This cover closes a small steering servo and holds the upper ends of its three shafts. In mm: x from the case's middle towards the motor, z up from its base.
- Case: rim 40.8×20.2 at z 19.5; recess 38.8×18.2, 1.3 deep, with a step round its mouth, 0.4 wider a side and 0.65 deep, for a sealing ring of 0.5 cord; four M2 screws on 35.5×14.9, reaching z 22.1.
- Output, x -10.7: shaft 5.99; bearing 6×10×2.5, top at z 26.1, 175 N; O-ring 6×0.5 above it; gear 16.4 across, to z 21.5.
- Its lug, 2 wide, reaches radius 7 from z 21.5 to 23.2. Stop it 100 degrees either side of -x, at 1.47 N m.
- Bushes 3.02×2 at x 0.1 and 9.1, lower faces at z 23.57. Round the first, a wheel 14.8 across reaches z 23.35; round the second, allow 9 across.
- The horn turns above z 27.2.
- Splashes; low weight; 2,000 a year; no money for dies.

The bearing and both bushes must line up, so their seats all open downwards and are milled in one set-up. With no dies allowed, the cover comes from 6061-T6 bar, then is anodised.

A spigot of 38.76×18.16 mm enters the recess with 0.02 mm a side. The bearing seat is 9.99 mm, a light press on the outer ring. Above it the O-ring's gland is 6.8 mm: (6.8 - 5.99) / 2 = 0.405 mm squeezes the 0.5 mm section by 19%. The free ring is 7.0 mm across, so a 20 degree lead-in with rounded edges guides it in. A 0.3 mm lip holds it.

Two straight walls stop the lug flat on its side. 1.47 N m at 6.1 mm is 240 N, on 1.6×1.4 mm: about 107 MPa.

The ceiling clears the wheel by 0.32 mm. Two pockets beside the bushes save weight and leave a 0.9 mm roof. The boss ends at z 27.0. The plateau slopes down at the motor end.

The part in FreeCAD (millimetres):

```python
"""Top cover."""

import math

import FreeCAD as App
import Part
from FreeCAD import Vector

CASE_L, CASE_W, CASE_R = 40.8, 20.2, 1.4
UPPER_SEAM_Z = 19.5
SHOULDER_Z = 24.2
PLATEAU_Z = 26.3
BOSS_Z = 27
EDGE = 0.3  # chamfer on the shoulder
PLATEAU_L, PLATEAU_W, PLATEAU_CHAMFER = 40, 18, 0.6
SLOPE_X, SLOPE_ANGLE = 15, 15
BOSS_D, BOSS_CHAMFER = 12.3, 0.5
OUTPUT_X = -10.7
PILOT_L = 38.8
PILOT_W = 18.2
PILOT_R = 1.6
SPIGOT_PLAY, SPIGOT_H = 0.02, 1.2  # a side
LEAD_IN, SEAT_LEAD_IN = 0.15, 0.3
SCREW_PITCH_X, SCREW_PITCH_Y = 35.5, 14.9
SCREW_D = 2
SCREW_CORE = 1.6
SCREW_TAP_Z, SCREW_DRILL_Z = 22.7, 23.4
STAGE_1 = (0.3, 10, 50, 0.4)
STAGE_4 = (0.4, 14, 40, 0.5)
PIN_X = OUTPUT_X + STAGE_4[0] * (STAGE_4[1] + STAGE_4[2]) / 2
MOTOR_X = PIN_X + STAGE_1[0] * (STAGE_1[1] + STAGE_1[2]) / 2
LIGHT_PRESS = 0.01
END_PLAY, FACE_GAP = 0.12, 0.25  # of each shaft, and between gears that overlap
COLLAR_H = 0.1
WELL_R = 8.4
CHAMBER_R = 2.1
SMALL_CORNER_R = 1.1
WELL_Z, CEILING_R = 21.8, 7.7
VAULT_L, VAULT_W, VAULT_PITCH, VAULT_Z = 15, 4.6, 10.6, 25.4  # two pockets beside the bushes that save weight
UPPER_SEAT_Z, SEAT_RELIEF_D, SEAT_RELIEF_H = 26.1, 8.6, 0.1
GLAND_D, GLAND_Z, SHAFT_HOLE_D = 6.8, 26.7, 6.1  # the shaft's O-ring lies between the upper bearing and a lip
GLAND_LEAD_L, GLAND_LEAD_ANGLE, GLAND_EDGE_R = 0.2, 20, 0.1  # the O-ring's lead-in, with both edges rounded
STOP_ROOM_R, SEAT_MOUTH_R = 8.2, 5.4
STOP_ANGLE = 100
BUSH_SEAT_D, BUSH_L, BORE_LEAD_IN = 3, 2, 0.2
WHEEL_1_Z = 16.2
WHEEL_1_T = 0.7
HAT_RIM_T = 0.9
WHEEL_3_T = 1.6
OUTPUT_T = 3.2
LUG_W = 2
UPPER_BEARING = (6, 10, 2.5)  # MR106
UPPER_SEAT_D = UPPER_BEARING[1] - LIGHT_PRESS
HAT_Z = WHEEL_1_Z + WHEEL_1_T + FACE_GAP
OUTPUT_Z = PINION_3_Z = HAT_Z + HAT_RIM_T + FACE_GAP
CROWN_Z = OUTPUT_Z + OUTPUT_T
WHEEL_3_Z = CROWN_Z + FACE_GAP
PINION_3_L = WHEEL_3_Z + WHEEL_3_T - PINION_3_Z
SLEEVE_Z = PINION_3_Z - COLLAR_H
SLEEVE_L = PINION_3_L + 2 * COLLAR_H
UPPER_BUSH_Z = SLEEVE_Z + SLEEVE_L + END_PLAY
CEILING_Z = UPPER_BUSH_Z + COLLAR_H
GLAND_MOUTH_Z = UPPER_SEAT_Z + SEAT_RELIEF_H
GLAND_MOUTH_D = GLAND_D + 2 * GLAND_LEAD_L * math.tan(math.radians(GLAND_LEAD_ANGLE))
SCREWS = [(x * SCREW_PITCH_X / 2, y * SCREW_PITCH_Y / 2) for x, y in ((-1, -1), (1, -1), (1, 1), (-1, 1))]
BUSHES = [(MOTOR_X, 0, UPPER_BUSH_Z), (PIN_X, 0, UPPER_BUSH_Z)]


def polar(radius, degrees):
    return radius * math.cos(math.radians(degrees)), radius * math.sin(math.radians(degrees))


def edges_at(shape, z):
    """Edges whose centre lies at height z."""
    return [e for e in shape.Edges if abs(e.CenterOfMass.z - z) < 1e-5]


def cylinder(d, x, y, z, top):
    return Part.makeCylinder(d / 2, top - z, Vector(x, y, z))


def rounded_box(length, width, radius, z, top, x=0, y=0):
    """Box centred on (x, y), with rounded upright edges."""
    box = Part.makeBox(length, width, top - z, Vector(x - length / 2, y - width / 2, z))
    return box.makeFillet(radius, edges_at(box, (z + top) / 2))


def slot(x1, x2, radius, z, top):
    """Slot along x, with its end arcs centred on x1 and x2."""
    a, b = Vector(x1, -radius, z), Vector(x2, -radius, z)
    c, d = Vector(x2, radius, z), Vector(x1, radius, z)
    wire = Part.Wire([
        Part.LineSegment(a, b).toShape(),
        Part.Arc(b, Vector(x2 + radius, 0, z), c).toShape(),
        Part.LineSegment(c, d).toShape(),
        Part.Arc(d, Vector(x1 - radius, 0, z), a).toShape(),
    ])
    return Part.Face(wire).extrude(Vector(0, 0, top - z))


def stop_room():
    """Room in the top cover for the output's lug. Its two straight walls are the stops."""
    room = cylinder(2 * STOP_ROOM_R, OUTPUT_X, 0, WELL_Z, CEILING_Z)
    apex = Vector(OUTPUT_X + LUG_W / 2 / math.sin(math.radians(STOP_ANGLE)), 0, WELL_Z)
    corners = [(0, 0), polar(CASE_W, STOP_ANGLE - 180), (CASE_W, 0), polar(CASE_W, 180 - STOP_ANGLE), (0, 0)]
    wedge = Part.Face(Part.makePolygon([apex + Vector(x, y, 0) for x, y in corners]))
    room = room.cut(wedge.extrude(Vector(0, 0, CEILING_Z - WELL_Z)))
    return room.makeFillet(SMALL_CORNER_R, [e for e in room.Edges if abs(e.CenterOfMass.y) > SEAT_MOUTH_R])


spigot_z = UPPER_SEAM_Z - SPIGOT_H

case = rounded_box(CASE_L, CASE_W, CASE_R, UPPER_SEAM_Z, SHOULDER_Z)
case = case.makeChamfer(EDGE, edges_at(case, SHOULDER_Z))

plateau_x = (PLATEAU_L - PLATEAU_W) / 2
plateau = slot(-plateau_x, plateau_x, PLATEAU_W / 2, SHOULDER_Z, PLATEAU_Z)
plateau = plateau.makeChamfer(PLATEAU_CHAMFER, edges_at(plateau, PLATEAU_Z))

boss = cylinder(BOSS_D, OUTPUT_X, 0, PLATEAU_Z, BOSS_Z)
boss = boss.makeChamfer(BOSS_CHAMFER, edges_at(boss, BOSS_Z))

slope = Part.makeBox(CASE_L / 2 - SLOPE_X, CASE_W, PLATEAU_Z - SHOULDER_Z, Vector(SLOPE_X, -CASE_W / 2, PLATEAU_Z))
slope.rotate(Vector(SLOPE_X, 0, PLATEAU_Z), Vector(0, 1, 0), SLOPE_ANGLE)

pilot = rounded_box(PILOT_L - 2 * SPIGOT_PLAY, PILOT_W - 2 * SPIGOT_PLAY, PILOT_R - SPIGOT_PLAY, spigot_z, UPPER_SEAM_Z)
pilot = pilot.makeChamfer(LEAD_IN, edges_at(pilot, spigot_z))

cover = case.fuse(plateau).fuse(boss).cut(slope).fuse(pilot).removeSplitter()

# Gear chamber and stops
cuts = [
    slot(OUTPUT_X, MOTOR_X, WELL_R, spigot_z, WELL_Z),
    slot(PIN_X, MOTOR_X, CEILING_R, WELL_Z, CEILING_Z),
    stop_room(),
    cylinder(2 * SEAT_MOUTH_R, OUTPUT_X, 0, WELL_Z, CEILING_Z),
]
for y in (-VAULT_PITCH / 2, VAULT_PITCH / 2):
    cuts.append(rounded_box(VAULT_L, VAULT_W, CHAMBER_R, CEILING_Z, VAULT_Z, (PIN_X + MOTOR_X) / 2, y))

# Seats of the upper bearing, the shaft seal and the bushes
cuts.append(Part.makeCone(UPPER_SEAT_D / 2 + SEAT_LEAD_IN, UPPER_SEAT_D / 2, SEAT_LEAD_IN, Vector(OUTPUT_X, 0, CEILING_Z)))
for d, z in ((UPPER_SEAT_D, UPPER_SEAT_Z), (SHAFT_HOLE_D, BOSS_Z)):
    cuts.append(cylinder(d, OUTPUT_X, 0, CEILING_Z, z))

gland = cylinder(SEAT_RELIEF_D, OUTPUT_X, 0, UPPER_SEAT_Z, GLAND_MOUTH_Z)
gland = gland.fuse(Part.makeCone(GLAND_MOUTH_D / 2, GLAND_D / 2, GLAND_LEAD_L, Vector(OUTPUT_X, 0, GLAND_MOUTH_Z)))
gland = gland.fuse(cylinder(GLAND_D, OUTPUT_X, 0, GLAND_MOUTH_Z + GLAND_LEAD_L, GLAND_Z))
gland_edges = [e for e in gland.Edges if isinstance(e.Curve, Part.Circle)
               and e.Curve.Radius < GLAND_MOUTH_D / 2 + 1e-5 and e.CenterOfMass.z < GLAND_Z - 1e-5]
cuts.append(gland.makeFillet(GLAND_EDGE_R, gland_edges))

for x, y, z in BUSHES:
    cuts.append(cylinder(BUSH_SEAT_D, x, y, z, z + BUSH_L))
    cuts.append(Part.makeCone(BUSH_SEAT_D / 2 + BORE_LEAD_IN, BUSH_SEAT_D / 2, BORE_LEAD_IN, Vector(x, y, CEILING_Z)))
for x, y in SCREWS:
    cuts.append(cylinder(SCREW_D, x, y, spigot_z, SCREW_TAP_Z))
    cuts.append(cylinder(SCREW_CORE, x, y, spigot_z, SCREW_DRILL_Z))

for tool in cuts:
    cover = cover.cut(tool)

result = cover.removeSplitter()
Part.show(result)
```
